We need the closed outer end of a hinged float that keeps a pool cleaner upright.

It joins an ASA half-shell. Measured from the seam, that shell is 54 mm across outside and has a lip 51.5 mm across, 2.4 mm high, with a further 0.4 mm ridge meant to melt. The joint must hold air at 2 m depth, where the pressure is 0.2 bar.

Your half should displace at least 65 cm³. The float gets knocked against ladders with up to 30 N, and another float on a nearby strap may slide up against it, so leave nothing to snag.

Sun and chlorinated water, season after season; 40,000 a year.

The mating half is ASA with a ridge for melting, so the cap is also ASA, injection moulded and welded on ultrasonically.

A half ball on the 54 mm rim would displace only 41 cm³. I stretch it to a half ellipsoid 48 mm long, which gives 2/3 × π × 27² × 48 = 73 cm³ and keeps a smooth end that slides off a ladder.

The wall is 2.5 mm. At 0.2 bar the stress is about 0.02 × 27 / 2.5 = 0.2 MPa, so knocks and moulding set the thickness, not depth.

Inside the rim, a recess 2.4 mm deep clears the lip by 0.1 mm all round. It centres the halves and leaves the ridge standing on the recess's floor, where it melts. With no undercut, the mould simply parts at the seam.

The model, in FreeCAD:

```python
"""Dive float cap."""

import math

import FreeCAD as App
import Part
from FreeCAD import Vector

SHELL_WALL, LIP_HIGH, LIP_PLAY = 2.5, 2.4, 0.1
FLOAT_R = 27
FLOAT_CAP = 48


def quarter_ellipse(radius, height):
    """The arc in the XZ plane from the top of the z axis out to the x axis."""
    ellipse = Part.Ellipse(Vector(0, 0, height), Vector(radius, 0, 0), Vector(0, 0, 0))
    return Part.ArcOfEllipse(ellipse, 0, math.pi / 2).toShape()


def seam_recess(radius, wall):
    outer = radius - wall / 2 + LIP_PLAY
    return Part.makeCone(outer + 0.03, outer - 0.03, LIP_HIGH + 1, Vector(0, 0, -1))


inner_r = FLOAT_R - SHELL_WALL
inner_cap = FLOAT_CAP - SHELL_WALL
profile = Part.Wire([
    quarter_ellipse(FLOAT_R, FLOAT_CAP),
    Part.LineSegment(Vector(FLOAT_R, 0, 0), Vector(inner_r, 0, 0)).toShape(),
    quarter_ellipse(inner_r, inner_cap),
    Part.LineSegment(Vector(0, 0, inner_cap), Vector(0, 0, FLOAT_CAP)).toShape(),
])
cap = Part.Face(profile).revolve(Vector(0, 0, 0), Vector(0, 0, 1), 360)
cap = cap.cut(seam_recess(FLOAT_R, SHELL_WALL))

result = cap
Part.show(result)
```
